- Raises and holds a drilling machine's arm. It hangs from a cap and turns at 210 rpm.
- Heights in mm from the cap's underside.
- Two bronze nuts, Tr36x6, ride with the arm. The upper one's top end travels from -36 to -627, the lower one's bottom end from -146 to -737.
- In the cap: angular contact bearing 7006 B, bore 30, at 0 to 13, which takes upward thrust; shaft seal, bore 30, at 15 to 22; thrust bearing 51106 up to 40.
- Drive wheel: bore 30, at 40 to 70, for an 8 mm key. It rests on the thrust bearing and must pass the arm's weight to it.
- Two locknuts M25x1.5, each 7 high, above the wheel.
- Load: 5.5 kN of arm and head. If the arm is blocked, about 22 kN either way, with 60 N m.
- Chips and coolant below the cap. 300 a year.

Hanging the screw keeps it in tension under the arm's weight. I turn it from C45 in one piece, 856 mm long. Its tip is at -770, 33 mm past the lower nut's lowest place. The 6 mm lead gives an angle of 3.3 degrees, below the friction angle of nearly 6, so the arm cannot turn the screw.

The weight passes up through the neck under the locknuts, the thinnest place at 22.7 mm: 22,000 / 405 = 54 N/mm² with the arm blocked. The 30 mm seat ends at 67, 3 mm below the wheel's top, so the locknuts press on the wheel and not on the shaft's shoulder.

If the arm is blocked on its way down, the screw is pushed up. A 36 mm collar then meets the angular contact bearing. Over 627 mm the 29 mm core would buckle only at about 180 kN. A relief below the collar lets the threading tool run out.

The part in CadQuery (millimetres):

```python
"""Lift screw."""

from math import radians, tan
import cadquery as cq

SLIP = 0.03
TIGHT = 0.01
KEY = {5: (5, 3, 2.3), 6: (6, 3.5, 2.8), 8: (7, 4, 3.3), 14: (9, 5.5, 3.8)}  # DIN 6885: height, depth in shaft and hub
CAP_FLOOR = 40
LIFT_D, LIFT_PITCH, LIFT_LENGTH, LIFT_TOP = 36, 6, 770, 86  # Tr36x6
LIFT_ROOT, LIFT_FLANK, LIFT_PLAY, LIFT_RELIEF = 29, 15, 0.15, (-22, -10)  # DIN 103
LIFT_NUTS_Z = 70
LIFT_KEY = (30, 8, 22, 54)  # shaft, width, length, z
LIFT_NUTS_D = 25


def revolved(profile):
    """A body of revolution about z from (diameter, z) corners."""
    return cq.Workplane("YZ").polyline([(d / 2, z) for d, z in profile]).close().revolve(360, (0, 0), (0, 1))


def keyseat(key):
    """A round-ended slot along z, from its floor outward."""
    shaft, width, length, z = key
    height, depth, _ = KEY[width]
    return cq.Workplane("YZ", origin=(shaft / 2 - depth, 0, z)).slot2D(length, width, 90).extrude(height)


def helical_groove(body, half_width, d0, d1, lead, starts):
    """A right-hand groove between two diameters: one turn from each height in starts, where it crosses +x."""
    section = [(d / 2, side * half_width(d)) for d, side in ((d0, -1), (d1, -1), (d1, 1), (d0, 1))]
    path = cq.Workplane(obj=cq.Wire.makeHelix(lead, lead, (d0 + d1) / 4))
    turn = cq.Workplane("XZ").polyline(section).close().sweep(path, isFrenet=True).solids().val()
    for every_other in (starts[::2], starts[1::2]):
        body = body.cut(cq.Compound.makeCompound([turn.moved(cq.Location((0, 0, z))) for z in every_other]))
    return body


def lift_screw_profile():
    """From the tip up: Tr36x6 and its relief, the journal, the locknuts' thread."""
    shaft = LIFT_KEY[0]
    (low, high), journal, neck, shoulder = LIFT_RELIEF, shaft + TIGHT, LIFT_NUTS_D - 2.3, LIFT_NUTS_Z - 3
    return [(LIFT_ROOT - 1, -LIFT_LENGTH), (LIFT_D, 4 - LIFT_LENGTH), (LIFT_D, low), (LIFT_ROOT - 0.5, low), (LIFT_ROOT - 0.5, high), (LIFT_D, high), (LIFT_D, 0),
            (journal, 0), (journal, CAP_FLOOR - 1), (shaft - SLIP, CAP_FLOOR - 1), (shaft - SLIP, shoulder - 1.5), (shaft - 2, shoulder),
            (neck, shoulder), (neck, LIFT_NUTS_Z), (LIFT_NUTS_D, LIFT_NUTS_Z), (LIFT_NUTS_D, LIFT_TOP - 1), (LIFT_NUTS_D - 2, LIFT_TOP)]


def screw_gap(d):
    """Half the width of the lift screw's groove at that diameter."""
    return LIFT_PITCH / 4 + LIFT_PLAY / 2 + (d - LIFT_D + LIFT_PITCH / 2) / 2 * tan(radians(LIFT_FLANK))


part = revolved([(0, -LIFT_LENGTH), *lift_screw_profile(), (0, LIFT_TOP)])
part = part.cut(keyseat(LIFT_KEY))
part = helical_groove(part, screw_gap, LIFT_ROOT, LIFT_D + 1, LIFT_PITCH, range(-LIFT_LENGTH - 4, LIFT_RELIEF[0] + 3, LIFT_PITCH))

result = part
```
